Design the housing that nods in the fork of a robot forearm and carries the tool flange. Datum: where bend axis x meets flange axis z; the tool is at −z, and the forearm at +y when the wrist is bent down by 90°. The fork's inner faces are at x −48 and +62. The bend reducer's output is at x −40: spigot 54, six M4 on a 42 mm circle, a 4 mm dowel. A 70 x 90 x 10 bearing sits from x 50 to 60. Through it comes a mitre pinion, 68 mm over its teeth, driving an equal wheel on z; both run in grease. The flange's 80 mm bearing, 13 wide, stops at z −58; its cap has four M4, 70 x 80, at z −88. A tube, bore 30, collar 38 from z 28 to 44, leads a customer's cable from behind to the flange. Torque: 24 N m, 51 peak. Swing ±150° from the straight wrist, where the forearm lies at +z. 300 a year.

Two gear bores at right angles, a cable way and light weight at the arm's end call for a cored casting. I use A356, sand cast with one core and milled in three set-ups.

A barrel 104 mm across lies on the bend axis from x −45 to 60.5, which leaves 3 and 1.5 mm in the fork. At its right end, an 8 mm wall takes the reducer's six screws. They go in from inside, through the open left end, before the tube and the pinion do. At 4 kN each they hold 6 × 4,000 × 0.15 × 0.021 = 76 N m by friction, above the 51 peak. The left end is bored 90 mm for the bearing, with about 5 mm of wall round it.

The 80 mm flange bearing goes up from the milled underside to its shoulder. Both gears turn in 72 mm bores. A 40 mm wide way comes in from behind, under a hood, to the tube's mouth. Cast walls and the tube's 38 mm seat keep grease out of it.

CAD program (CadQuery, mm):

```python
"""Wrist body."""

import math

import cadquery as cq

DRAFT = math.tan(math.radians(1.5))
STOCK = 3  # left on a casting where it is machined
LEAD = 0.5  # lead-in chamfer of seats and spigots
PRESS = 0.03  # interference of dowels and of the larger bearing rings


def turned(profile, axis="Z"):
    """The solid of revolution of (diameter, coordinate) corners about the X or Z axis."""
    if axis == "X":
        return cq.Workplane("XY").polyline([(x, d / 2) for d, x in profile]).close().revolve(360, (0, 0), (1, 0))
    return cq.Workplane("XZ").polyline([(d / 2, z) for d, z in profile]).close().revolve(360, (0, 0), (0, 1))


def seat(axis, d, top, floor, lead=0):
    """A round seat that is milled from top down to floor."""
    down = math.copysign(1, floor - top)
    mouth = [(d + 2 * lead, top), (d, top + down * lead)] if lead else [(d, top)]
    return turned([(0, top), *mouth, (d, floor), (0, floor)], axis)


def blind_holes(plane, origin, d, depth, thread=0, tapped=0, points=((0, 0),)):
    """Equal holes with a drill point, that run from origin along the normal of the plane."""
    mouth = [(thread, 0), (thread, tapped), (d, tapped)] if thread else [(d, 0)]
    tool = turned([(0, 0), *mouth, (d, depth), (0, depth + 0.3 * d)]).val()
    return cq.Workplane(plane, origin=origin).pushPoints(list(points)).eachpoint(lambda loc: tool.moved(loc), True)


def section(row, slope):
    """One section of a flowing link: two superellipse halves that lean in from the parting plane x = 0."""
    at, a0, a1, x0, x1, power = row
    middle, half, edges = (a0 + a1) / 2, (a1 - a0) / 2, []
    for high in (x1, x0):
        lean = min(slope * abs(high), 0.6 * half)
        fine = []
        for k in range(401):
            t = k * math.pi / 400
            r = abs(math.sin(t)) ** (2 / power) if 0 < k < 400 else 0
            fine.append((high * r, middle + (half - lean * r) * math.copysign(abs(math.cos(t)) ** (2 / power), math.cos(t))))
        run = [0]
        for a, b in zip(fine, fine[1:]):
            run.append(run[-1] + math.dist(a, b))
        points = [fine[0]]
        for k in range(1, 12):
            s = run[-1] * k / 12
            i = sum(r <= s for r in run) - 1
            t = (s - run[i]) / (run[i + 1] - run[i])
            points.append(tuple(p + (q - p) * t for p, q in zip(fine[i], fine[i + 1])))
        points.append(fine[-1])
        ways = [cq.Vector(way * high, -lean, 0).normalized() * (run[-1] / 12) for way in (1, -1)]
        edges.append(cq.Edge.makeSpline([cq.Vector(x, y, at) for x, y in points], ways, parameters=list(range(13)), scale=False))
    return cq.Wire.assembleEdges(edges)


def closing(row, depth):
    """Rows that close an end over depth, as a barrel about x."""
    at, a0, a1, x0, x1, power = row
    middle, rows = (a0 + a1) / 2, []
    for f in (0.12, 0.2, 0.3, 0.4, 0.5, 0.6, 0.7, 0.8, 0.87, 0.93, 0.97, 0.99, 1):
        fx = 1 - (1 - f) ** 4 * 1.3
        rows.append((at + depth * (1 - math.sqrt(1 - f * f)), middle + (a0 - middle) * f, middle + (a1 - middle) * f, x0 * fx, x1 * fx, power))
    return rows


def even(rows):
    """Rows at even steps, on curves that pass through the given ones and never overshoot them."""
    steps = [math.hypot(b[0] - a[0], max(abs(v - u) for u, v in zip(a[1:5], b[1:5]))) for a, b in zip(rows, rows[1:])]
    rates = [[(v - u) / h for u, v in zip(a, b)] for a, b, h in zip(rows, rows[1:], steps)]
    slopes = [rates[0], *([2 * p * q / (p + q) if p * q > 0 else 0 for p, q in zip(a, b)] for a, b in zip(rates, rates[1:])), rates[-1]]
    out, count = [], min(max(round(sum(steps) / 15), 14), 40)
    for i in range(count):
        s, k = i * sum(steps) / (count - 1), 0
        while k < len(steps) - 1 and s > steps[k]:
            s, k = s - steps[k], k + 1
        t, h = s / steps[k], steps[k]
        out.append([(1 + 2 * t) * (1 - t) ** 2 * a + t * (1 - t) ** 2 * h * p + t * t * (3 - 2 * t) * b + t * t * (t - 1) * h * q
                    for a, b, p, q in zip(rows[k], rows[k + 1], slopes[k], slopes[k + 1])])
    return out


def flowing(rows, end):
    """A smooth solid along z through rows (coordinate, from, to in y, from, to in x, fullness), closed over end at its top."""
    rows = even(rows[:-1] + closing(rows[-1], -end)[::-1])
    near = [(rows[max(k - 1, 0)], rows[min(k + 1, len(rows) - 1)]) for k in range(len(rows))]
    steep = [min(math.hypot(1, max(abs(b[1] - a[1]), abs(b[2] - a[2])) / (b[0] - a[0])), 4) for a, b in near]
    return cq.Workplane(obj=cq.Solid.makeLoft([section(row, DRAFT * s) for row, s in zip(rows, steep)]))


def drum(d, x0, x1, edge=4.0):
    """A cast barrel along x, with draft from the parting plane and rounded edges."""
    near, far = [d / 2 - DRAFT * abs(x) for x in (x0, x1)]
    profile = (
        cq.Sketch()
        .polygon([(x0, 0), (x1, 0), (x1, far), (0, d / 2), (x0, near), (x0, 0)])
        .vertices("(<X or >X) and (not <Y)")
        .fillet(edge)
    )
    return cq.Workplane("XY").placeSketch(profile).revolve(360, (0, 0), (1, 0))


def blended(body, boss, radius):
    """The body with this boss rounded into it as a pattern maker does."""
    old = cq.Compound.makeCompound(body.edges().vals() + boss.edges().vals())
    return (
        body.union(boss)
        .edges()
        .filter(lambda e: cq.Vertex.makeVertex(*e.positionAt(0.5).toTuple()).distance(old) > 1e-3)
        .fillet(radius)
    )


WRIST_D, WRIST_RIGHT, WRIST_LEFT, WRIST_FLOOR = 104, -45, 60.5, -88
WRIST_ROWS = [(WRIST_FLOOR - STOCK, -51, 51, -46, 46, 7), (-30, -51, 52, -44, 46, 7), (10, -49, 53, -38, 40, 6), (84, -46, 56, -34, 35, 6)]
BEND_X = -40  # output face of the bend reducer
SLOT_W, SLOT_BACK, SLOT_FLOOR, HOOD_LIP = 40, 34, 47, -6
CABLE_SLOT = [(SLOT_BACK, -18, 8), (85, -18, 0), (85, 110, 0), (-22, 110, 0), (-22, 79, 0), (HOOD_LIP, 79, 10), (HOOD_LIP, 63, 4), (-22, 63, 7), (-22, SLOT_FLOOR, 7), (SLOT_BACK, SLOT_FLOOR, 4)]
WRIST_RIGHT_SEATS = [("X", WRIST_D + 2, WRIST_RIGHT - 4, WRIST_RIGHT), ("X", 72, WRIST_RIGHT, -42.5), ("X", 54, -42.5, BEND_X, LEAD)]
WRIST_LEFT_SEATS = [("X", 90 - PRESS, WRIST_LEFT, 50, LEAD), ("X", 82, 50, 48), ("X", 72, 48, 26), ("X", 52, 26, -32)]
WRIST_UNDER = [("Z", 80, WRIST_FLOOR, -58, LEAD), ("Z", 72, -58, -28), ("Z", 62, -28, -24)]
TUBE_SEATS = [("Z", 44, -24, 27), ("Z", 38, 27, 44, 1)]
TUBE_BORE = 30
CAP_SCREWS = [(35, 40), (-35, 40), (-35, -40), (35, -40)]

wrist_blank = blended(flowing(WRIST_ROWS, 50), drum(WRIST_D, WRIST_RIGHT - STOCK, WRIST_LEFT + STOCK), 6)

cable_slot = (
    cq.Workplane("YZ", origin=(-SLOT_W / 2, 0, 0))
    .polyline([(y, z) for y, z, r in CABLE_SLOT])
    .close()
    .extrude(SLOT_W)
)
for y, z, r in CABLE_SLOT:
    if r:
        cable_slot = cable_slot.edges(cq.selectors.NearestToPointSelector((0, y, z))).fillet(r)

wrist_core = (
    turned([(0, -120), (74, -120), (74, -61), (66, -61), (65, -30), (38, -29), (38, 23), (TUBE_BORE + 1, 25), (TUBE_BORE + 1, SLOT_FLOOR + 5), (0, SLOT_FLOOR + 5)])
    .union(turned([(0, -29), (45, -29), (46, 29), (65, 29), (66, 51), (83, 53), (84, 90), (0, 90)], "X"))
    .union(cable_slot)
)

wrist = wrist_blank.cut(wrist_core)

# face off the floor and the left end
wrist = wrist.cut(cq.Workplane("XY").box(400, 400, 200).translate((0, 0, WRIST_FLOOR - 100)))
wrist = wrist.cut(cq.Workplane("XY").box(200, 400, 400).translate((WRIST_LEFT + 100, 0, 0)))

for s in WRIST_RIGHT_SEATS + WRIST_LEFT_SEATS + WRIST_UNDER + TUBE_SEATS:
    wrist = wrist.cut(seat(*s))

# bolts and dowel of the bend reducer's output
wrist = wrist.cut(cq.Workplane("YZ", origin=(BEND_X, 0, 0)).polarArray(21, 30, 360, 6).circle(4.5 / 2).extrude(8))
wrist = wrist.cut(cq.Workplane("YZ", origin=(BEND_X, 21, 0)).circle((4 - PRESS) / 2).extrude(8))

# M4 cap screws
wrist = wrist.cut(blind_holes("XY", (0, 0, WRIST_FLOOR), 3.3, 12.1, 4, 10, CAP_SCREWS))

# M5 set screw of the tube
wrist = wrist.cut(cq.Workplane("XZ", origin=(0, SLOT_BACK, 38.5)).circle(5 / 2).extrude(16))

# M6 grease plugs: inlet at the mitre wheel, vent at its pinion
wrist = wrist.cut(blind_holes("XZ", (0, 53, -53), 5, 18, 6, 12))
wrist = wrist.cut(blind_holes("XZ", (36, 53.5, 0), 5, 18, 6, 12))

# index hole: a gauge with two pins enters it and its neighbour across the seam when the axis stands at zero
wrist = wrist.cut(blind_holes("ZX", (WRIST_LEFT - 4, -51, 0), 3, 3))

result = wrist
```
